Dishwater with food scraps, 5 to 75 °C, has to go over a hose loop 0.8 m up. The motor runs at 3,000 rpm and may start in either direction. Please design the impeller, 500,000 a year.

Zero is the pump's front face. The chamber is 42 mm across and ends at +20.5; water enters along the axis and leaves at the side. A recess in the face, 17.2 mm across, goes down to -6.8.

The hub turns on a 3 mm shaft tip ending at +13.5. It houses a driver, 6 mm across from -2.8 to +8.8, whose lug sweeps 5.25 mm radius up to +4.1. The driver pushes a rubber buffer (90° long, radius 3.25 to 5.5, up to +4.5) that has a 20° notch, 6 mm deep from its front, for you to drive through. A cap 13.6 mm across is welded in at -4.3, with an 11.7 mm plug. Torque at a stall is 0.22 Nm.

Since it may turn either way, the nine vanes are straight and radial. They are open in front so that scraps pass. The diameter of 30.6 mm gives 4.8 m/s at the tips and v²/2g = 1.18 m of head; 25 mm would give only 0.79 m. It leaves 5.7 mm to the chamber wall.

Acetal stands warm detergent and runs on steel, so the hub needs no separate bearing: its 3.16 mm bore turns on the shaft's tip. The piece is moulded in one, with drafted vanes 1.8 mm thick that slope down toward their tips.

The hub is closed in front and hollow behind. Its chamber is 11.2 mm across inside a 1.2 mm wall, which gives the cap's plug 0.25 mm a side to melt. A rib 20° wide and 6 mm high stands in the buffer's notch and takes the drive.

The model, in FreeCAD:

```python
"""Impeller. The pump's front face, zero in the brief, lies at z = 11.5 here; +z points to the front."""

import math
import FreeCAD as App
import Part
from FreeCAD import Vector

DRAFT = 0.6
SHAFT_FRONT = 25
TIP_D = 3
VANES, VANE_R, VANE_T, VANE_ANGLE = 9, 15.3, 1.8, 2
VANE_BACK, VANE_TIP_Z, VANE_RAKE = 15, 19, 30
HUB_R, HUB_TOP, HUB_GATE_R, WAIST_Z, SKIRT_R, SKIRT_T = 4.5, 27.3, 1.4, 22, 7.9, 0.8
CUP_R, CUP_BACK, CHAMBER_R, CHAMBER_TOP, NECK_R, NECK_TOP, HUB_PLAY = 6.8, 7.2, 5.6, 16, 3.25, 20.5, 0.16
CAP_PLUG = 1.3
CHAMBER_BACK = CUP_BACK + CAP_PLUG
DOG_PLAY = 0.2
DRIVE_RIB_ARC = 20
DRIVE_RIB_H = 6

ORIGIN, Y_AXIS, Z_AXIS = Vector(0, 0, 0), Vector(0, 1, 0), Vector(0, 0, 1)


def sector(inner, outer, arc, top, height):
    """A ring sector centred on -x."""
    # all four sides draw in by the draft towards the bottom
    inset = height * math.tan(math.radians(DRAFT))
    half = math.radians(arc / 2)
    bottom = top - height
    ring = Part.makeCone(outer - inset, outer, height, Vector(0, 0, bottom)).cut(
        Part.makeCone(inner + inset, inner, height, Vector(0, 0, bottom))
    )

    def wedge_section(z, apex):
        reach = 2 * outer
        y = (reach - apex) * math.tan(half)
        return Part.makePolygon([Vector(-apex, 0, z), Vector(-reach, y, z), Vector(-reach, -y, z), Vector(-apex, 0, z)])

    wedge = Part.makeLoft([wedge_section(bottom, inset / math.sin(half)), wedge_section(top, 0)], True, True)
    return ring.common(wedge)


def vane_section(z):
    inset = (z - VANE_BACK) * math.tan(math.radians(DRAFT))
    x1, x2, y = HUB_R - 0.5 + inset, VANE_R - inset, VANE_T / 2 - inset
    return Part.makePolygon([Vector(x1, -y, z), Vector(x2, -y, z), Vector(x2, y, z), Vector(x1, y, z), Vector(x1, -y, z)])


vane_tip = Vector(VANE_R, 0, VANE_TIP_Z)
above_vane = (
    Part.makeBox(4 * VANE_R, 4 * VANE_R, 2 * VANE_R, Vector(-2 * VANE_R, -2 * VANE_R, 0))
    .rotated(ORIGIN, Y_AXIS, VANE_RAKE)
    .translated(vane_tip)
)
vane = Part.makeLoft([vane_section(VANE_BACK), vane_section(HUB_TOP)], True, True).cut(above_vane)
tip_edge = min(vane.Edges, key=lambda e: e.CenterOfMass.distanceToPoint(vane_tip))
vane = vane.makeFillet(1.2, [tip_edge])
side_edges = [
    e
    for e in vane.Edges
    if abs(e.CenterOfMass.y) > 0.5 and e.CenterOfMass.z > VANE_BACK + 0.1 and e.CenterOfMass.x > HUB_R
]
vane = vane.makeFillet(0.55, side_edges)
vane = vane.cut(Part.makeCylinder(CHAMBER_R + 0.3, CHAMBER_TOP + 0.2))

waist, skirt = Vector(HUB_R + 0.2, 0, WAIST_Z), Vector(SKIRT_R, 0, VANE_BACK + SKIRT_T)
floor = SHAFT_FRONT + DOG_PLAY  # pressed home, the floor meets the shaft's tip
bore = (TIP_D + HUB_PLAY) / 2
rim = Vector(HUB_R, 0, HUB_TOP)
outline = Part.makePolygon([
    skirt,
    Vector(SKIRT_R, 0, VANE_BACK),
    Vector(CUP_R + 0.1, 0, VANE_BACK),
    Vector(CUP_R, 0, CUP_BACK),
    Vector(CHAMBER_R, 0, CUP_BACK),
    Vector(CHAMBER_R, 0, CHAMBER_BACK),
    Vector(CHAMBER_R - 0.1, 0, CHAMBER_TOP),
    Vector(NECK_R, 0, CHAMBER_TOP),
    Vector(NECK_R, 0, NECK_TOP),
    Vector(bore + 0.3, 0, NECK_TOP),
    Vector(bore, 0, NECK_TOP + 0.5),
    Vector(bore, 0, floor),
    Vector(0, 0, floor),
    Vector(0, 0, HUB_TOP),
    rim,
    waist,
])

# the arc from waist to skirt runs on smoothly from the hub's side
chord = skirt - waist
length = chord.Length
along = (waist - rim).normalize()
across = Vector(chord).normalize()
middle = waist + (along + across) * (length / (2 * (1 + along.dot(across))))
flare = Part.Arc(waist, middle, skirt).toShape()

impeller = Part.Face(Part.Wire(outline.Edges + [flare])).revolve(ORIGIN, Z_AXIS, 360)
top_face = max(impeller.Faces, key=lambda f: f.CenterOfMass.z)
impeller = impeller.makeFillet(0.8, top_face.Edges)
vanes = [vane.rotated(ORIGIN, Z_AXIS, VANE_ANGLE + i * 360 / VANES) for i in range(VANES)]

drive_rib = sector(NECK_R + 0.1, CHAMBER_R + 0.2, DRIVE_RIB_ARC, CHAMBER_TOP, DRIVE_RIB_H)
impeller = impeller.multiFuse(vanes + [drive_rib]).removeSplitter()

gate_floor = Vector(0, 0, HUB_TOP - 0.3)
sunk_gate = Part.makeCylinder(HUB_GATE_R, 0.3, gate_floor).cut(Part.makeCylinder(HUB_GATE_R / 2, 0.3, gate_floor))
impeller = impeller.cut(sunk_gate)

result = impeller
Part.show(result)
```
